A bench vise turns on this fixed mount and is locked to it from below. Heights are from the bench top, radii from the swivel axis.

- The vise's foot, 207 mm across, rests on it at 50 mm. A spigot under the foot, 183.7 mm across and 7 mm deep, centres it.
- A clamp ring 196 mm across is drawn up from inside by two bolts, with up to 26 kN in all. It enters from below.
- The ring carries 96 radial vee teeth with 45 degree flanks, out to 98 mm radius. Their pitch plane is at 40 mm when locked.
- Locked, the mount must hold a twist of 500 N m.
- Four M16 bolts hold it to the bench. Nothing may reach more than 126 mm forward of the axis, where long work hangs down.
- The vise sweeps round at 50 mm, above the bolts.
- Workshop grit and hammering; 2,000 a year.

The mount is a hollow ring with an inward lip: the foot sits on top of the lip and the clamp ring pulls up under it. I make it in ductile iron, sand cast, because a core can form the inside and all 96 teeth at once. Only the bottom, the top, the lip's bore and the bolt holes are machined. The rest is powder coated.

The lip is 8 mm thick, bored to 184 mm, which leaves the spigot 0.3 mm of play. The cavity narrows from 203 to 200 mm, so the ring has at least 2 mm all round. The teeth deepen outward with their pitch, so no flat land is left between them.

Four ears, 22 mm thick, have 17.5 mm holes at 102 mm fore and aft and 75 mm to each side. That is 127 mm from the axis, so 500 N m puts about 1 kN sideways on each bolt. The ears end about 124 mm forward, behind the 126 mm limit.

CAD program (CadQuery, mm):

```python
"""Base."""

import math
import cadquery as cq

AXIS_Z = 111  # the axis of the vise's screw, above the bench; FOOT_BOTTOM counts from it
DRAFT = 1.5
SLOPE = math.tan(math.radians(DRAFT))
FOOT_BOTTOM = -61
BASE_H = AXIS_Z + FOOT_BOTTOM
BASE_D, BASE_WAIST_D, BASE_TOP_D = 221, 219.5, 208
EAR_X, EAR_Y, EAR_H, EAR_HOLE = 102, 75, 22, 17.5  # clearance for M16 bench bolts
EAR_OUTLINE = [(100, 28.5), (130, 22.5), (148, 9)]  # radius, half width
EAR_R = 8
LIP_D, LIP_T, RACE_D, SKIRT_D = 184, 8, 200, 203
TEETH, TEETH_D = 96, 179  # cast under the lip and on the ring; they mesh at every 3.75 degrees and so at a quarter turn
TOOTH_H, TOOTH_CREST_R = 4, 0.5  # flanks at 45 degrees run up to a narrow round crest, and cam the ring into mesh
TOOTH_Z = BASE_H - LIP_T - TOOTH_H / 2
EAR_CENTRES = [(i * EAR_X, j * EAR_Y) for i, j in ((1, 1), (-1, 1), (-1, -1), (1, -1))]


def base_casting():
    """The outside of the ring with its four ears."""
    sections = []
    for z in (0, EAR_H):
        root, waist, tip = [(r - z * SLOPE, w - z * SLOPE) for r, w in EAR_OUTLINE]
        root_m, waist_m, tip_m = [(r, -w) for r, w in (root, waist, tip)]
        section = (
            cq.Sketch()
            .arc(root, waist, tip)
            .segment(tip, tip_m)
            .arc(tip_m, waist_m, root_m)
            .segment(root_m, root)
            .assemble()
            .vertices(">X")
            .fillet(EAR_R)
            .reset()
        )
        sections.append(section.moved(cq.Location(cq.Vector(0, 0, z))))
    ear = cq.Workplane("XY").placeSketch(*sections).loft(ruled=True)
    ear = ear.faces(">Z").edges("not <X").fillet(1.5)

    waist, rim = (BASE_WAIST_D / 2, EAR_H + 2), (BASE_TOP_D / 2, BASE_H)
    base = (
        cq.Workplane("XZ")
        .moveTo(0, 0)
        .lineTo(BASE_D / 2, 0)
        .lineTo(*waist)
        .tangentArcPoint(rim, relative=False)
        .lineTo(0, BASE_H)
        .close()
        .revolve(360, (0, 0, 0), (0, 1, 0))
    )
    for x, y in EAR_CENTRES:
        base = base.union(ear.rotate((0, 0, 0), (0, 0, 1), math.degrees(math.atan2(y, x))))

    def ear_joint(edge):
        """Whether the edge is where an ear meets the ring."""
        p = edge.positionAt(0.5)
        return abs(math.hypot(p.x, p.y) - BASE_D / 2) < 1 and 1 < p.z < EAR_H + 0.1 and abs(p.y) > 1

    return base.edges().filter(ear_joint).fillet(3)


def swivel_teeth():
    """Radial vee teeth that point down from their pitch plane TOOTH_Z. They deepen outward with their pitch, so no land is left between them."""
    rise = math.tan(math.radians(90 / TEETH))
    crest = TOOTH_CREST_R / math.sqrt(2)
    section = (
        cq.Workplane("YZ", origin=(TEETH_D / 2, 0, TOOTH_Z - rise * TEETH_D / 2))
        .moveTo(TOOTH_H, TOOTH_H)
        .lineTo(crest, crest)
        .threePointArc((0, TOOTH_CREST_R * (math.sqrt(2) - 1)), (-crest, crest))
        .lineTo(-TOOTH_H, TOOTH_H)
        .close()
    )
    length = (SKIRT_D - TEETH_D) / 2
    tooth = cq.Solid.extrudeLinear(section.val(), [], cq.Vector(length, 0, -rise * length))
    return [tooth.rotate(cq.Vector(0, 0, 0), cq.Vector(0, 0, 1), k * 360 / TEETH) for k in range(TEETH)]


base = base_casting().cut(cq.Workplane(obj=cq.Solid.makeCone(SKIRT_D / 2, RACE_D / 2, BASE_H - LIP_T)))
base = cq.Workplane(obj=base.val().fuse(*swivel_teeth()).clean())
base = base.cut(cq.Workplane("XY").circle(LIP_D / 2).extrude(BASE_H))
base = base.cut(cq.Workplane("XY").pushPoints(EAR_CENTRES).circle(EAR_HOLE / 2).extrude(BASE_H))

result = base
```
